Wanted: the load-bearing core of a suitcase's carry handle. It should lie low at rest, rise when lifted to give 20 mm for fingers, and go back by itself.

- Datum: midway between the two ends, with z = 0 where the flats described here begin, at x = ±67.8 mm. The flats fall away outward at 34.5 degrees.
- A 6 mm post stands square on each flat, 9 mm down the slope from where it begins.
- A cap covers each post. Its mouth is 5.7 mm down the slope and leaves room up to 6.9 mm above the flat. The room inside ends 17 mm beyond the post's axis. The seat in it is 3 mm high.
- A soft grip, 19 mm wide at its ends and 10.4 mm thick at its middle, will be moulded round the middle part.
- Between the flats the shell bulges up to z = 24 mm under the middle of the grip. The finger room is measured from there.
- Load: 200 N upward at the middle, so 100 N at each post.
- Rain; 30,000 a year.

A springy strip can be hinge, link and return spring at once. I use hard-rolled stainless spring strip, 1.4310, 14 mm wide and 0.8 mm thick, rolled to an arch: a 78 mm radius on top and straight arms that fall at 42 degrees into the caps.

The ends have slots of 17 × 6.5 mm round the posts. When the grip is lifted, each end slides a little over 10 mm, the arch rises, and then the slots' ends meet the posts and carry the load. The finger room this gives is to be tested.

At the arms' slope, 100 N upward means 100 / sin 42° = 149 N along the strip. Beside a slot 7.5 × 0.8 = 6 mm² of steel remains, so the pull gives 25 MPa. Bending comes on top of that.

The flat blank is cut and slotted in one die, then rolled. The strip is stainless because of the rain. On plain spring steel, blackening is thin protection: water stays in the caps and the sliding ends rub the black off, so such a strip rusts just where it hangs on the posts. The stainless strip stays bare and has no coating to lose.

CAD program (FreeCAD, mm):

```python
"""Carry strip, of hard-rolled stainless spring strip 1.4310, left bare."""

from math import cos, radians, sin
import FreeCAD as App
import Part
from FreeCAD import Vector

PAD_X = 67.8
PAD_SLOPE = 34.5
PAD = App.Placement(Vector(PAD_X, 0, 0), App.Rotation(Vector(0, 1, 0), PAD_SLOPE))
POST_X = 9
POST_D = 6.2
STRIP_W, STRIP_T, STRIP_SLOPE, STRIP_R, STRIP_SLIDE, STRIP_TIP = 14, 0.8, 42, 78, 10.5, 25.5
STRIP_END = PAD.multVec(Vector(STRIP_TIP, 0, 3.5))
STRIP_ARM = (STRIP_END.x - STRIP_R * sin(radians(STRIP_SLOPE))) / cos(radians(STRIP_SLOPE))
STRIP_SLOT = (POST_D + 0.3 + STRIP_SLIDE, POST_D + 0.3)
SLOT_IN = STRIP_TIP - POST_X - STRIP_SLIDE / 2 + 0.1  # the slot's middle from the strip's end


def strip_points(out):
    """Foot, knee and top in XZ, so far out from the strip's middle line."""
    slope = radians(STRIP_SLOPE)
    foot = Vector(STRIP_END.x + out * sin(slope), 0, STRIP_END.z + out * cos(slope))
    knee = foot + Vector(-STRIP_ARM * cos(slope), 0, STRIP_ARM * sin(slope))
    top = Vector(0, 0, knee.z + (STRIP_R + out) * (1 - cos(slope)))
    return foot, knee, top


def other(p):
    return Vector(-p.x, p.y, p.z)


def strip_arch():
    foot, knee, top = strip_points(STRIP_T / 2)
    foot_in, knee_in, top_in = strip_points(-STRIP_T / 2)
    outline = [
        Part.LineSegment(foot, knee),
        Part.Arc(knee, top, other(knee)),
        Part.LineSegment(other(knee), other(foot)),
        Part.LineSegment(other(foot), other(foot_in)),
        Part.LineSegment(other(foot_in), other(knee_in)),
        Part.Arc(other(knee_in), top_in, knee_in),
        Part.LineSegment(knee_in, foot_in),
        Part.LineSegment(foot_in, foot),
    ]
    face = Part.Face(Part.Wire([g.toShape() for g in outline]))
    face.translate(Vector(0, -STRIP_W / 2, 0))
    return face.extrude(Vector(0, STRIP_W, 0))


def strip_slot():
    """The cutter for the slot in the right arm."""
    slope = radians(STRIP_SLOPE)
    along = Vector(-cos(slope), 0, sin(slope))
    length, width = STRIP_SLOT
    r = width / 2
    c = length / 2 - r
    z = -STRIP_T
    outline = [
        Part.LineSegment(Vector(-c, -r, z), Vector(c, -r, z)),
        Part.Arc(Vector(c, -r, z), Vector(c + r, 0, z), Vector(c, r, z)),
        Part.LineSegment(Vector(c, r, z), Vector(-c, r, z)),
        Part.Arc(Vector(-c, r, z), Vector(-c - r, 0, z), Vector(-c, -r, z)),
    ]
    face = Part.Face(Part.Wire([g.toShape() for g in outline]))
    cutter = face.extrude(Vector(0, 0, 2 * STRIP_T))
    cutter.Placement = App.Placement(
        STRIP_END + along * SLOT_IN,
        App.Rotation(Vector(0, 1, 0), STRIP_SLOPE),
    )
    return cutter


slot = strip_slot()
strip = strip_arch().cut(slot).cut(slot.rotated(Vector(0, 0, 0), Vector(0, 0, 1), 180))

result = strip
Part.show(result)
```
